The cab hangs on two chains, and this bar takes their pull into the cab's frame. When the relief valve opens, each chain pulls up with 22 kN.

Datum: the free-lift ram's axis, y toward the cab, and the lower edge of the cab's tie plate as z 0. In mm:

- Frame uprights: inner faces at x ±184.
- Tie plate: y 85 to 111, across the full width; it stands on your bar.
- Chain anchors: M20 shanks at x ±63.5, y 65.
- Ram: 95 diameter, with a 111 collar and, lower down, a fixed stay whose end is rounded to 113 diameter about the ram's axis. The bar passes both as the cab rises.
- Hoses: a bundle 55 wide and 16 deep, upright at y 65 between the chains.
- With the cab down, the ram's bed is at z −91; the anchors' nuts need room too.

Indoors, 200 a year.

Ram, hoses and chains all pass the same few centimetres, so the bar is a flat plate with openings rather than a built-up beam. It is S355, 31.75 mm thick, cut from plate and welded between the uprights.

It covers y 40 to 200. A round notch of 59.5 mm radius goes round the ram, 12 mm from the barrel, 4 from the collar and 3 from the stay. A slot 72 mm wide, back to y 85, frees the hoses. The anchors get 21 mm holes, with 17 mm of steel between hole and slot.

The slot leaves 115 mm of depth at mid-span. Without help from the tie plate, 22 kN at 121 mm from each upright gives 2.7 kN m there, or 138 MPa. The tie plate stands just in front of the slot and stiffens exactly that section. Below the bar 59 mm remain for the anchors' ends.

The part in build123d (millimetres):

```python
"""Anchor bar.

x and y are the brief's; z 0 is the bar's underside, 31.75 below the tie plate's lower edge.
"""

from build123d import *

T10 = 9.53
T32 = 31.75
CLEAR = {3: 3.4, 4: 4.5, 6: 6.6, 8: 9, 10: 11, 12: 13.5, 16: 17.5, 20: 22}  # ISO 273 medium
SIDES = (-1, 1)
MAST_HALF = 545
RAIL, RAIL_GAP = (180, 55, 16), 5  # an I-rail is two channels back to back
MIDDLE_X = MAST_HALF - 2 * RAIL[1] - RAIL_GAP
INNER_X = MIDDLE_X - 2 * RAIL[1] - RAIL_GAP
ROLLER_REACH = 2 * (RAIL[1] - RAIL[2]) + RAIL_GAP
LARGE_RAM = (70, 80, 95, 85)
SHEAVE_R = 65
SHEAVE_W = 38
PULLEY_GAP = 70
CHAIN_X = PULLEY_GAP / 2 + T10 + SHEAVE_W / 2
CARRIER_X = INNER_X - RAIL[2] - ROLLER_REACH - T32 / 2


def paired(points):
    return [(s * p[0], *p[1:]) for s in SIDES for p in points]


def outline(*corners, mode=Mode.ADD):
    """A polygon; a third number rounds that corner."""
    face = Face(Wire.make_polygon([c[:2] for c in corners]))
    for u, v, r in (c for c in corners if len(c) == 3):
        face = face.fillet_2d(r, [face.vertices().sort_by_distance((u, v, 0))[0]])
    add(face, mode=mode)


def span(u0, u1, v0, v1, r=0, mode=Mode.ADD):
    outline(*((u, v, r) if r else (u, v) for u, v in ((u0, v0), (u1, v0), (u1, v1), (u0, v1))), mode=mode)


def window(u0, u1, v0, v1, r=0):
    span(u0, u1, v0, v1, r, Mode.SUBTRACT)


def holes(d, points=((0, 0),)):
    with Locations(*points):
        Circle(d / 2, mode=Mode.SUBTRACT)


with BuildPart() as bar:
    with BuildSketch():
        span(T32 / 2 - CARRIER_X, CARRIER_X - T32 / 2, 40, 200)
        holes(LARGE_RAM[2] + 24)
        window(-36, 36, 30, 85, 10)
        holes(CLEAR[20] - 1, paired([(CHAIN_X, SHEAVE_R)]))
    extrude(amount=T32)

result = bar.part
```
